The aisle end of a server fan module needs a screen that lets air in, keeps a 6 mm probe out, shields against radio noise and bears the handle.

Datum: mid-plane x = 0, inner end of the sleeve's roof y = 0, underside z = 0; mm.
- Sleeve inside: x = ±32.2, floor z = 0.8, roof z = 63.2, ending at y = 132. Screw holes in the walls at y = 112, z = 23 and 46. The floor has slots of 8.4 x 1.0 at x = ±18, y = 130.
- Walls part at z = 30.
- Fan: annulus of 1,580 mm²; its mounts reach y = 95.8.
- Handle: underside at z = 52.4, from y = 98 outwards, under the roof. Two 2.9 mm screws enter it from below at x = ±22, y = 112. It pulls with 100 N along y and presses down with about 90 N near y = 129.
- 13.8 l/s of air.
- 100,000 a year.

Shielding and load both point to steel. I use 0.8 galvanised DX51D, formed in a progressive die.

One strip makes the face, a shelf under the handle and a riser behind it up to the roof, so the whole section is shut. The riser stands at y = 96.3, 0.5 clear of the fan's mounts. The inner radius of its bend, 0.8, runs out on the shelf at y = 97.9, 0.1 short of the handle, which so lies flat. With the riser at y = 97 the radius would run on to y = 98.6, and at y = 98, where the handle's square lower edge starts, it would still stand 0.27 high.

The face has 80 square holes of 4.8 at a pitch of 5.8. They stop the probe, and their 1,840 mm² is more than the fan's annulus. The air passes them at 13.8 l/s / 1,840 mm² = 7.5 m/s.

The face stands on the floor, so the handle's 90 N runs straight down through it. Two lugs in the floor's slots keep its foot in place.

The pull goes into flanges bent down from the shelf. They lie against both walls across the parting line and have tapped M3 collars, four in all: 25 N a screw.

The part in CadQuery (millimetres):

```python
"""Guard."""

import cadquery as cq

WIDTH = 66
HEIGHT = 64
T, BEND_R = 0.8, 0.8
RELIEF = BEND_R + T + 0.5  # from a flange's outer face to the edge beside it
SIDE = WIDTH / 2
LAP_R = 2.5
TRAY_SCREW = (112, 23)
COVER_SCREW = (112, 46)
SCREW, COLLAR_H = (3, 4, 4.5), 1  # diameter, length, head
FIT = 0.2
RISER_Y, FACE_Y, SHELF_Z = 96.3, 130.4, 52.4  # the guard shuts the whole sleeve: a face, a shelf for the handle, and a riser whose bend ends short of the handle
GUARD_X, RISER_X = SIDE - T - RELIEF, SIDE - T - FIT
FACE_FLANGE, SHELF_FLANGE = (125.4, 2), (124.4, 18)  # y and z of their free corners; the shelf's flanges tie handle, cover and tray
MESH, MESH_PITCH, MESH_COUNT, MESH_Z = 4.8, 5.8, (10, 8), 26
LUG_W, LUG_X, LUG_H = 8, 18, 0.7
GUARD_SCREW_AT, GUARD_SCREW_HOLE = (22, 112), 3.2

wall = SIDE - T
top, wing = HEIGHT - T, SHELF_Z - T + RELIEF
bend = BEND_R + T  # outer radius of a bend


def flange(plane, outer, free, length):
    """Sheet bent from an outer face at v = outer down the side wall to v = free."""
    return (
        plane.moveTo(GUARD_X - 1, outer)
        .lineTo(wall - bend, outer)
        .tangentArcPoint((wall, outer - bend), relative=False)
        .lineTo(wall, free)
        .lineTo(wall - T, free)
        .lineTo(wall - T, outer - bend)
        .tangentArcPoint((wall - bend, outer - T), relative=False)
        .lineTo(GUARD_X - 1, outer - T)
        .close()
        .extrude(length)
    )


face_flange = (
    flange(
        cq.Workplane("XY", origin=(0, 0, FACE_FLANGE[1])),
        FACE_Y, FACE_FLANGE[0], SHELF_Z - RELIEF - FACE_FLANGE[1],
    )
    .edges("|X").edges("<Y").fillet(LAP_R)
)
shelf_flange = (
    flange(
        cq.Workplane("XZ", origin=(0, SHELF_FLANGE[0], 0)),
        SHELF_Z, SHELF_FLANGE[1], SHELF_FLANGE[0] - RISER_Y - RELIEF,
    )
    .edges("|X").edges("<Z").fillet(LAP_R)
)

# face, shelf and riser
guard = (
    cq.Workplane("YZ")
    .moveTo(FACE_Y, T)
    .lineTo(FACE_Y, SHELF_Z - bend)
    .tangentArcPoint((FACE_Y - bend, SHELF_Z), relative=False)
    .lineTo(RISER_Y + bend, SHELF_Z)
    .tangentArcPoint((RISER_Y + T, SHELF_Z + BEND_R), relative=False)
    .lineTo(RISER_Y + T, top)
    .lineTo(RISER_Y, top)
    .lineTo(RISER_Y, SHELF_Z + BEND_R)
    .tangentArcPoint((RISER_Y + bend, SHELF_Z - T), relative=False)
    .lineTo(FACE_Y - bend, SHELF_Z - T)
    .tangentArcPoint((FACE_Y - T, SHELF_Z - bend), relative=False)
    .lineTo(FACE_Y - T, T)
    .close()
    .extrude(GUARD_X)
)

lug = cq.Workplane("XY", origin=(LUG_X, FACE_Y - T / 2, T - LUG_H)).box(
    LUG_W, T, LUG_H, centered=(True, True, False)
)
riser_wing = (
    cq.Workplane("XZ", origin=(0, RISER_Y, 0))
    .moveTo(GUARD_X, wing)
    .lineTo(RISER_X, wing)
    .lineTo(RISER_X, top - 1)
    .tangentArcPoint((RISER_X - 1, top), relative=False)
    .lineTo(GUARD_X, top)
    .close()
    .extrude(-T)
)

# tapped collars behind the side wall
screws = cq.Workplane("YZ", origin=(wall, 0, 0)).pushPoints([TRAY_SCREW, COVER_SCREW])
collars = screws.circle(SCREW[0] / 2 + T / 2).extrude(-T - COLLAR_H)
screw_holes = screws.circle(SCREW[0] / 2).extrude(-T - COLLAR_H)

guard_screw_hole = (
    cq.Workplane("XY", origin=(*GUARD_SCREW_AT, SHELF_Z))
    .circle(GUARD_SCREW_HOLE / 2)
    .extrude(-2 * T)
)
mesh = (
    cq.Workplane("XZ", origin=(0, FACE_Y, MESH_Z))
    .rarray(MESH_PITCH, MESH_PITCH, *MESH_COUNT)
    .rect(MESH, MESH)
    .extrude(T)
)

result = (
    guard.union(face_flange)
    .union(shelf_flange)
    .union(lug)
    .union(riser_wing)
    .union(collars)
    .cut(screw_holes)
    .cut(guard_screw_hole)
    .mirror("YZ", union=True)
    .cut(mesh)
)
```
